- Links two gears in a robot's wrist, side by side in a greased aluminium case.
- All positions are from the outer face of the first bearing, z = 0.
- First bearing, 6 × 13 × 5 mm, in a blind pocket: z = 0 to 5.
- Driving gear: 22 teeth, face z = 6 to 12, centres 35.5 mm apart.
- Driven gear: 26 teeth, face z = 7 to 13, centres 37.5 mm apart, 157° round from the driving gear.
- Second bearing, same size: z = 16 to 21.
- Teeth: module 1, 20° pressure angle.
- Room for the toothed part: 54 mm across, from z = 5 to 16. The case cover's hub, 52 mm across on the driving gear's axis, reaches into it from z = 16 down to 13.
- Peak tooth force 100 N at each mesh, in both directions; 1,850 rpm.
- 4,000 a year.

Both centre distances ask for the same wheel: 2 × 35.5 − 22 = 49 teeth, and 2 × 37.5 − 26 = 49. The tip circle is 51 mm, inside the 54 mm room.

Wheel and journals are one piece of 42CrMo4, turned and then hobbed. No torque passes through the hub, so it needs no key, only stiffness. The teeth are induction-hardened because they take load on both flanks. The journals are ground to 6 k5, 6.001 to 6.006 mm, for a light press in the bearings, whose bores may be up to 0.008 mm under size. The program draws them at 6.007 mm, to show the mean press on a bore of exactly 6 mm.

The face runs from z = 6 to 12. That matches the driving gear, gives 5 mm of contact with the driven one and leaves 1 mm to the cover's hub. Shoulders of 8 mm diameter set the bearings' inner rings 1 mm and 4 mm from the teeth.

The two meshes lie nearly opposite each other, so their forces add up to about 200 N. The nearer journal then bends to some 14 MPa at its shoulder. The second journal ends 0.5 mm inside its bearing.

CAD program (FreeCAD, mm):

```python
"""Idler gear. The outer face of the first bearing, z = 0 in the brief, lies at z = 32 here."""

import math
import FreeCAD as App
import Part
from FreeCAD import Vector


def polar(r, angle, z):
    return Vector(r * math.cos(math.radians(angle)), r * math.sin(math.radians(angle)), z)


PRESS = 0.007  # interference of a bearing ring: shaft k5, housing M7
IDLER_TEETH = 49
BACKLASH = 0.04
GEAR_Y = (38, 44)
START, END = 32, 52.5
EDGE = 0.3  # chamfered edges


def half_section():
    """The sketch that a turned piece is revolved from."""
    seat, shoulder, tip = (6 + PRESS) / 2, 8 / 2, (IDLER_TEETH + 2) / 2
    points = [
        (0, START),
        (seat - EDGE, START), (seat, START + EDGE), (seat, 37),
        (shoulder - EDGE, 37), (shoulder, 37 + EDGE), (shoulder, GEAR_Y[0]),
        (tip - EDGE, GEAR_Y[0]), (tip, GEAR_Y[0] + EDGE), (tip, GEAR_Y[1] - EDGE), (tip - EDGE, GEAR_Y[1]),
        (shoulder, GEAR_Y[1]), (shoulder, 48 - EDGE), (shoulder - EDGE, 48),
        (seat, 48), (seat, END - EDGE), (seat - EDGE, END),
        (0, END),
    ]
    # drawn on -x, in a tooth gap, so that the seam of the revolution splits no tooth
    corners = [Vector(-r, 0, z) for r, z in points]
    return Part.Face(Part.makePolygon(corners + corners[:1]))


def tooth_gaps(teeth, start, end):
    """What the hob takes out of a blank: involute teeth of module 1 and 20 degrees, one of them on +x."""
    r, pressure = teeth / 2, math.radians(20)
    base = r * math.cos(pressure)

    def involute(a):
        return math.tan(a) - a

    def half(at):
        return math.degrees((math.pi / 2 - BACKLASH) / teeth + involute(pressure) - involute(math.acos(base / at)))

    edges, radii = [], (r - 1.25, r, r + 1.1)
    for k in range(teeth):
        middle = 360 * k / teeth
        rising = [polar(at, middle - half(at), start) for at in radii]
        falling = [polar(at, middle + half(at), start) for at in reversed(radii)]
        following = polar(radii[0], 360 * (k + 1) / teeth - half(radii[0]), start)
        edges += [
            Part.Arc(*rising).toShape(),
            Part.LineSegment(rising[-1], falling[0]).toShape(),
            Part.Arc(*falling).toShape(),
            Part.LineSegment(falling[-1], following).toShape(),
        ]
    toothed = Part.Face(Part.Wire(edges)).extrude(Vector(0, 0, end - start))
    return Part.makeCylinder(r + 3, end - start, Vector(0, 0, start)).cut(toothed)


blank = half_section().revolve(Vector(0, 0, 0), Vector(0, 0, 1), 360)
gear = blank.cut(tooth_gaps(IDLER_TEETH, *GEAR_Y))

result = gear
Part.show(result)
```
